Two pins carry the links of a lifting arm on its head, so we need 160 a year.

From the middle of the head outward, on both sides alike:
- a cross tube in the link, 35.05 mm bore, ending at 138.4 mm; an M8 set screw in it bears on the pin
- shims up to 140 mm
- a ball bearing of 35 mm bore from 140 to 160 mm, whose inner ring turns with the pin
- the bearing housing's outer face at 162 mm, which nothing may pass

Each bearing takes up to 18 kN. The arm swings slowly through 70 degrees, some 200,000 times a year for ten years. The pin is pushed in sideways with the link already in place, and has to come out the same way for a change of bearings. Its ends can be seen.

Because the pin goes in from the side through everything, it can have no shoulder. I make it one plain diameter, 35.01 mm, a light press in the bearings that still slides through the cross tube. Centreless grinding gives that over the whole length in one pass.

It is 321 mm long. That fills both bearings with 0.5 mm over, and stays 1.5 mm inside the housings. A 1 mm chamfer on each end leads it into the rings.

The tube supports the pin to within 11.6 mm of the bearing's middle. There 18 kN bends it with 209 Nm, or 50 MPa. That is low for 42CrMo4, which leaves a good reserve for 2 million swings in ten years. The set screw bears on the plain surface, so the pin needs no flat and fits either way round. Only its visible ends are painted.

The model, in CadQuery:

```python
"""Head pin. It stands on one end at z = 0, so the middle of the head lies at z = 160.5."""

import cadquery as cq

HEAD_HALF = 140
PIN_D = 35.01
PIN_PROUD = 20.5

result = (
    cq.Workplane("XY")
    .circle(PIN_D / 2)
    .extrude(2 * (HEAD_HALF + PIN_PROUD))
    .faces("<Z or >Z")
    .edges()
    .chamfer(1)
)
```
